Each track of a 2.7 t crawler is driven by a hydraulic motor, which needs a mount at the end of the track frame; 120 are needed a year. Measured from the motor's axis, the frame's flat side wall starts 185 mm away and reaches from 116 below to 70 above the axis, and a cross beam's face stands 415 mm away, from 45 below to 55 above. The mount lies against the inner side of that wall. The motor has a 160 mm pilot, a 215 mm flange and eight M12 threads on a 192 mm circle, the first at 22.5 degrees, and its 150 mm body passes through the mount. The belt runs round the axis at a radius of 144 mm. It pulls with up to 36 kN along the track, 88 mm outside the mounting face, and the motor's torque reaches 3.2 kNm.

The belt pulls well outside the mounting face, so this part mostly bends out of its own plane. I make it a flat plate of S355, 25 mm thick, laser-cut, then drilled and bored for the pilot.

At the frame's end the plate is about 126 mm high. The moment there is 36 kN × 100 mm = 3.6 kNm. It gives some 275 MPa, and pull and torque bring the total to about 335, against a yield of 345. At 20 mm the same sum passes 490, so the plate would yield.

A disc of 128 mm radius surrounds the bolts and stays 16 mm inside the belt. From it a tapered tongue runs 230 mm along the frame's wall and ends at the cross beam, so it can be welded to both. The eight 13.5 mm holes let the bolts come in from behind, into the motor's flange.

The model, in CadQuery:

```python
"""Motor plate."""

import math
import cadquery as cq

CLEAR = {3: 3.4, 4: 4.5, 5: 5.5, 6: 6.6, 8: 9, 10: 11, 12: 13.5, 16: 17.5}  # clearance holes
SPROCKET_X = -795
DRIVE_PILOT = 160
DRIVE_PCD = 192
DRIVE_BOLTS = 8
BEAM_X0 = -610
MOTOR_PLATE_T, MOTOR_PLATE_R = 25, 128
CROSS_XS = (-300, 130)
CROSS_W = 160
BEAM_CAP_XS = [BEAM_X0, *[x - CROSS_W / 2 for x in CROSS_XS]]  # the end, and a diaphragm at each cross beam


def polar(r, angle):
    return r * math.cos(math.radians(angle)), r * math.sin(math.radians(angle))


def bolt_circle(d, count, start=0.0):
    return [polar(d / 2, start + 360 * k / count) for k in range(count)]


DRIVE_HOLES = bolt_circle(DRIVE_PCD, DRIVE_BOLTS, 22.5)


end = BEAM_CAP_XS[1] - SPROCKET_X
arm = (
    cq.Workplane("XY")
    .polyline([(30, -120), (200, -60), (end, -60), (end, 55), (200, 55), (30, 120)])
    .close()
    .extrude(MOTOR_PLATE_T / 2, both=True)
    .edges("|Z and >X")
    .fillet(15)
)
plate = (
    cq.Workplane("XY")
    .circle(MOTOR_PLATE_R)
    .extrude(MOTOR_PLATE_T / 2, both=True)
    .union(arm)
    .faces(">Z")
    .workplane(origin=(0, 0, 0))
    .hole(DRIVE_PILOT)
    .pushPoints(DRIVE_HOLES)
    .hole(CLEAR[12])
)

result = plate
```
